We need the part that carries a stepper motor under the table of a gluing machine and lets its belt be tensioned. Take the motor's axis at mid-adjustment as the datum.

- **Support:** the flat side of a 40 mm square steel tube, from 54.5 to 94.5 mm above the axis. The motor's flange lies in the plane of that side.
- **Motor:** 86 mm square, 2.3 kg, pilot 73 mm in diameter and 2 mm high, four M6 screws on a 69.6 mm square.
- **Adjustment:** 3 mm up and 3 mm down. An 86 mm square nut plate slides with the motor on the far face. Its pulling screw bears on a 30 mm wide lug, which gets joined to your lower edge.
- **Belt:** it pulls upward, 27 mm in front of the flange. Allow 400 N.
- **Hood:** its inside runs from -54.5 to +55.5 mm across and down to -76 mm. Your part closes its open side from -50 mm up.

Sixty a year, in a dry cabinet.

The motor hangs below the tube, so a flat plate welded to the tube's side is enough. I laser-cut it from 5 mm S235, which welds to the tube and is coated with it.

It is 104 mm wide, which nearly fills the hood's width and leaves gaps of 2.5 and 3.5 mm. The top edge stands 88 mm above the axis and laps the tube by 33.5 mm for the weld. The lower edge, at -55 mm, clears the nut plate at its lowest, -46 mm, and leaves room for the lug.

The pilot's opening is 73.4 mm wide and 79.4 mm long, and the four screw slots are 6.6 x 12.6 mm. All run upright, so the motor is guided sideways and moves 3 mm each way.

The belt's 400 N acts 24.5 mm from the plate's middle, which makes 9.8 N m. Even if all of that passed the 30.6 mm of metal beside the pilot's opening, the stress would be 9,800 / (30.6 x 5² / 6) = 77 MPa, well within S235.

The model, in build123d:

```python
"""Motor plate. The motor's axis is z, and y points up; the motor's flange and the tube lie on z = 0. The slots let the motor slide down to tension the belt."""

from build123d import *

SIDES = (-1, 1)


def corners(a, b):
    """The four corners of an a by b pattern about the origin."""
    return [(i * a / 2, j * b / 2) for i in SIDES for j in SIDES]


def span(half):
    return (-half, half)


CLEAR = {3: 3.4, 4: 4.5, 5: 5.5, 6: 6.6, 8: 9}
NEMA_34 = dict(side=86, length=80, pitch=69.6, hole=6.5, ear=9, pilot=73, boss=2, shaft=12, reach=37, corner=6, head=7)
MOTOR_PLATE = (span(52), (-55, 88))
MOTOR_PLATE_T = 5
MOTOR_SLIDE = 6


def outline(points):
    """A face through corner points; a third number rounds that corner."""
    face = Face(Wire.make_polygon([p[:2] for p in points]))
    for radius in {p[2] for p in points if len(p) > 2 and p[2]}:
        spots = [Vector(p[:2]) for p in points if len(p) > 2 and p[2] == radius]
        face = face.fillet_2d(radius, [v for v in face.vertices() if any((Vector(v) - s).length < 1e-6 for s in spots)])
    return face if face.normal_at().Z > 0 else -face


def rounded(x, y, radius):
    """A rectangle between two x and two y, with round corners."""
    return outline([(x[0], y[0], radius), (x[1], y[0], radius), (x[1], y[1], radius), (x[0], y[1], radius)])


with BuildPart() as plate:
    with BuildSketch():
        add(rounded(*MOTOR_PLATE, 5))
        SlotOverall(NEMA_34["pilot"] + 0.4 + MOTOR_SLIDE, NEMA_34["pilot"] + 0.4, rotation=90, mode=Mode.SUBTRACT)
        with Locations(*corners(NEMA_34["pitch"], NEMA_34["pitch"])):
            SlotOverall(CLEAR[6] + MOTOR_SLIDE, CLEAR[6], rotation=90, mode=Mode.SUBTRACT)
    extrude(amount=MOTOR_PLATE_T)

result = plate.part
```
